This plate is the backbone of a small three-wheel robot that carries 4 kg. Measure everything from its centre. The three drives point outward at 90, 210 and 330 degrees. Each hangs from a bracket under the plate on two M3 screws, 82 mm out and 17 mm apart. Add holes for the outer two M3 screws of a 37 mm motor's bracket, 87 mm out and 31 mm apart. Three M3 standoffs, 62 mm out at 30, 150 and 270 degrees, bring in the payload.

Each wheel pushes up with 16.7 N, as far as 121 mm out. The wheels' inner faces are 101.5 mm out and rise past the plate. Each wheel has two staggered rows of five rollers and turns at up to 150 rpm. The load hops between the rows at up to 12.5 Hz and a new roller lands at up to 25 Hz, so keep the chassis's bounce well clear of both. Leads with six-way plugs pass up through the middle, and users need plenty of places for M3 screws. Indoor use, 2,000 a year.

Stiffness decides the material and the thickness. I estimate that 2 mm of steel sags 0.5 mm under the payload, which puts the bounce near √(9.81 / 0.0005) / 2π = 22 Hz.

That is too soft: 22 Hz meets the landing of the rollers at 22 × 60 / 10 = 132 rpm, within the wheels' speed. So the plate is 3 mm thick, which cuts the sag to 0.5 × (2 / 3)³ = 0.15 mm and lifts the bounce to √(9.81 / 0.00015) / 2π = 41 Hz, clear of the rollers' 12.5 and 25 Hz. Aluminium has a third of the stiffness: 3 mm of it would bounce at 41 / √3 = 24 Hz and meet the landing again.

The outline is a triangle with 145 mm long edges and its corners cut off to 43 mm, both measured before the 4 mm corner rounding. These short edges lie 96.1 mm out, 5.4 mm short of the wheels. The plate is flat, so it is laser-cut from DC01 sheet, deburred and powder coated; no die is needed at this volume.

All screw holes are 3.4 mm for M3. A 20 mm hole in the middle passes the leads. Radial and straight slots, 4 mm wide, let users place their own parts. Two of them lie in line with the middle hole and leave the weakest section, 48 mm wide: (16.7 × 121 − 26 × 31) / 72 mm³ = 17 MPa, low for this steel.

The model, in FreeCAD:

```python
"""Main plate."""

import math
import FreeCAD as App
import Part
from FreeCAD import Vector

DRIVE_ANGLES = {"left": 210, "right": 330, "rear": 90}
COLUMN_ANGLES = (270, 30, 150)
COLUMN_R = 62
PLATE_T = 3  # at 2 the bounce would meet the landing of the rollers
LONG_EDGE, SHORT_EDGE, CORNER_R = 145, 43, 4
CENTRE_HOLE = 20
SLOT_W = 4
M3_CLEAR = 3.4
BRACKET_HOLE_R = 82
BRACKET_HOLE_SPAN = 17
WIDE_HOLE_R = 87
WIDE_HOLE_SPAN = 31
CABLE_SLOT_R, CABLE_SLOT_W, CABLE_SLOT_ARC = 70.5, 9, 17
MAIN_RAYS = {(0, 45, 135, 180, 225, 315): (20, 59), (90, 270): (21, 54.5)}  # angles: from, to
MAIN_SLOTS = ((20, 31, 56), (20, -31, -56), (50, 7.5, 23), (50, -7.5, -30.5))  # x to each side, y from, y to
SHORT_EDGE_R = (2 * LONG_EDGE + SHORT_EDGE) / (2 * math.sqrt(3))


def polar(r, degrees):
    return Vector(r * math.cos(math.radians(degrees)), r * math.sin(math.radians(degrees)), 0)


def corner_holes(r, span, angles=DRIVE_ANGLES.values()):
    return [polar(r, a) + polar(side * span / 2, a + 90) for a in angles for side in (-1, 1)]


def prism(curves):
    wire = Part.Wire([c.toShape() for c in curves])
    return Part.Face(wire).extrude(Vector(0, 0, PLATE_T))


def slot(start, end):
    """A straight slot between the centres of its round ends."""
    along = (end - start).normalize() * (SLOT_W / 2)
    across = Vector(-along.y, along.x, 0)
    return prism([
        Part.LineSegment(start - across, end - across),
        Part.Arc(end - across, end + along, end + across),
        Part.LineSegment(end + across, start + across),
        Part.Arc(start + across, start - along, start - across),
    ])


def cable_slot(angle):
    """A slot along an arc about the centre of the plate, with round ends."""
    a0, a1 = angle - CABLE_SLOT_ARC / 2, angle + CABLE_SLOT_ARC / 2
    half = CABLE_SLOT_W / 2
    inner, outer = CABLE_SLOT_R - half, CABLE_SLOT_R + half
    return prism([
        Part.Arc(polar(outer, a0), polar(outer, angle), polar(outer, a1)),
        Part.Arc(polar(outer, a1), polar(CABLE_SLOT_R, a1) + polar(half, a1 + 90), polar(inner, a1)),
        Part.Arc(polar(inner, a1), polar(inner, angle), polar(inner, a0)),
        Part.Arc(polar(inner, a0), polar(CABLE_SLOT_R, a0) + polar(half, a0 - 90), polar(outer, a0)),
    ])


def plate_blank():
    """The truncated triangle with its round holes."""
    corners = corner_holes(SHORT_EDGE_R, SHORT_EDGE, sorted(DRIVE_ANGLES.values()))
    blank = Part.Face(Part.makePolygon(corners + corners[:1])).extrude(Vector(0, 0, PLATE_T))
    blank = blank.makeFillet(CORNER_R, [e for e in blank.Edges if e.BoundBox.ZLength > PLATE_T / 2])
    holes = [Part.makeCylinder(CENTRE_HOLE / 2, PLATE_T)]
    for p in [polar(COLUMN_R, a) for a in COLUMN_ANGLES] + corner_holes(BRACKET_HOLE_R, BRACKET_HOLE_SPAN) + corner_holes(WIDE_HOLE_R, WIDE_HOLE_SPAN):
        holes.append(Part.makeCylinder(M3_CLEAR / 2, PLATE_T, p))
    return blank.cut(holes)


slots = []
for angles, (start, end) in MAIN_RAYS.items():
    slots += [slot(polar(start, a), polar(end, a)) for a in angles]
for x, start, end in MAIN_SLOTS:
    slots += [slot(Vector(sx, start, 0), Vector(sx, end, 0)) for sx in (-x, x)]
slots += [cable_slot(a) for a in DRIVE_ANGLES.values()]

result = plate_blank().cut(slots)
Part.show(result)
```
